The glass bulb of a pH electrode must never dry out. Between uses, this part keeps its tip in potassium chloride solution; during measurements it stands on the bench.

Heights are from the electrode's tip.
- The shaft is a smooth polycarbonate tube, 12 mm across.
- Two notches, open at the tip, run up to 14 mm. The seal has to lie above them.
- The bulb begins at 2 mm and must not be touched. The fibre junction, at 11 mm, must be wetted too.
- The user pushes it on and pulls it off by hand, with 5 to 15 N. It must not drop off under its own weight.
- It stands upright by itself.
- 3 mol/L KCl, 5 to 60 °C.
- One comes with each instrument, 5,000 a year.

The cap needs a tight seal that still comes off easily, so only a narrow lip touches the shaft. I press it in silicone, which stretches enough to strip off the mould's core and isn't harmed by the salt solution.

The lip is 11.2 mm across, so the 12 mm shaft stretches it by 7%. Its land is just 1 mm wide, between two ramps that guide the shaft in and out. I estimate 7 N to break it loose, which is still to be tested. Below the lip the bore is 13 mm, clear of the shaft by 0.5 mm all round.

The cap is 32 mm high and 30.5 mm deep. The tube's end rests on the floor, which keeps the bulb 2 mm above it. The lip then seals 28 to 29 mm up, 14 mm above the notches. Filling it 10 mm deep takes 1.3 ml, and the tip pushes the level up past the junction. Silicone lets water vapour through, by my estimate 5 to 20 mg a day at room temperature and up to fifteen times as much at 60 °C. The 0.36 ml that stands above the junction's lower end could be gone in under three weeks, at 60 °C in little more than a day, so the user must check the level weekly, in such heat daily, and top it up.

Left to itself, the lip traps air. It closes on the shaft above the notches 14 mm before the tip reaches the floor, and those 14 mm push 1.6 ml of shaft into 1.7 ml of air. If none escapes, the air pushes back with 7 N after only 6 mm, as much as the lip holds; pulling the cap off draws suction in the same way. So the rim has a tab, 6 mm wide, 5 mm long and 1.5 mm thick, which the user pulls outward to let air past the lip, both while pushing the cap on and while pulling it off. By my estimate this takes a few newtons: at a friction coefficient of 0.5, a lip that breaks loose at 7 N presses on the shaft with 14 N all round, so it is stretched with 14 / 2π = 2.2 N, and 2 × 2.2 × sin 23° = 1.7 N would hold a limp band 0.5 mm off the shaft. The wall's stiffness adds to that, so this pull is still to be tested too.

The walls are 1.5 mm, and the foot spreads from 16 to 18 mm to stand more firmly.

CAD program (build123d, mm):

```python
"""Wetting cap. z runs up from the underside of its foot; the electrode's tip rests on the floor at z = 1.5."""

from build123d import *

WET_CAP = (16, 32, 1.5)
WET_CAP_LIP = (11.2, 1)
WET_CAP_TAB = (5, 6, 1.5)  # length, width, thickness


def turned(*outline, mode=Mode.ADD):
    """An outline of (r, z), revolved about z."""
    with BuildSketch(Plane.XZ) as section:
        Polygon(*outline, align=None)
    revolve(section.sketch, Axis.Z, mode=mode)


(d, height, wall), (lip, band), (length, width, thick) = WET_CAP, WET_CAP_LIP, WET_CAP_TAB
with BuildPart() as cap:  # holds KCl round the bulb in storage; its lip seals on the shaft above the notches
    turned((0, 0), (d / 2 + 1, 0), (d / 2 + 1, wall), (d / 2, wall + 1), (d / 2, height), (d / 2 - wall, height), (lip / 2, height - wall),
           (lip / 2, height - wall - band), (d / 2 - wall, height - 2 * wall - band), (d / 2 - wall, wall), (0, wall))
    with Locations((d / 2 - 1, 0, height)):  # a tab on the rim, rooted 1 mm in the wall: pulled outward, it lets air past the lip
        Box(length + 1, width, thick, align=(Align.MIN, Align.CENTER, Align.MAX))

result = cap.part
```
